This part keeps the fuel tank of a wheeled pressure washer from sliding backwards or sideways.

Datum: the cart's centreline, the top of the two ledges that carry the tank, and x = 0 at the plane that the tank's back may just reach; +x points to the rear.

- Tank: 476 mm wide, nominal back at x = −3, sides at y = ±238. It varies by 1 % and has 14 mm rounded bottom edges.
- Ledges: 3 mm mild steel, from y = ±209 out to the side walls at ±251. Each is cut away from x = −227 to −127, over the axle.
- The part that holds the tank's front reaches back along the walls to x = −258.
- The fuel outlet's fittings begin 35 mm above the ledges, at y = −160.

A full tank weighs 25 kg. Allow 2 g when the cart hits a kerb: 500 N to the rear. Expect water and spilt oil. We need 2,000 a year.

The stop has to cross the 418 mm between the ledges and take 500 N with nothing under it. I fold it from 3 mm S235, laser-cut, weld it to the ledges on both sides of their gaps and powder-coat it with the chassis.

In plan it is a U. The back wall stands at x = 0, and two wings run 240 mm forward with their inner faces at y = ±241, which leaves the tank its 3 mm for moulding spread. The wings are 24 mm high, so they reach 10 mm past the tank's rounded edge onto its flat side.

A flat wall 32 mm high would bend: 500 × 418/8 = 26 N·m over 48 mm³ is 544 MPa. So its top edge is folded to the rear as a lip reaching x = 20, which brings the stress to about 115 MPa, half the yield of S235. That counts the vertical bending too, since an angle pushed level doesn't bend only level. The lip stops at y = ±230, short of the corner bends, and its top at 32 mm stays under the fuel fittings.

CAD program (FreeCAD, mm):

```python
"""Tank stop."""

import FreeCAD as App
import Part
from FreeCAD import Vector

PLATE = 3
TANK_HALF = 238
TANK_PLAY = 3

t, y = PLATE, TANK_HALF + TANK_PLAY


def edges_at(shape, x, z):
    """Edges with their middle at the given x and z."""
    return [
        e
        for e in shape.Edges
        if abs(e.CenterOfMass.x - x) < 1e-4 and abs(e.CenterOfMass.z - z) < 1e-4
    ]


# Sheet bent around the tank; the inside radius is one thickness.
inside = Part.makeBox(240, 2 * y, 24, Vector(-240, -y, 0))
inside = inside.makeFillet(t, edges_at(inside, 0, 24 / 2))
bracket = Part.makeBox(240 + t, 2 * (y + t), 24, Vector(-240, -(y + t), 0))
bracket = bracket.makeFillet(2 * t, edges_at(bracket, t, 24 / 2))
bracket = bracket.cut(inside)

# Lip bent outwards at the top
below = Part.makeBox(20 - t, 460, 22 - t, Vector(t, -460 / 2, 10))
below = below.makeFillet(t, edges_at(below, t, 10 + 22 - t))
lip = Part.makeBox(20, 460, 22, Vector(0, -460 / 2, 10))
lip = lip.makeFillet(2 * t, edges_at(lip, 0, 10 + 22))
lip = lip.cut(below)

result = bracket.fuse(lip).removeSplitter()
Part.show(result)
```
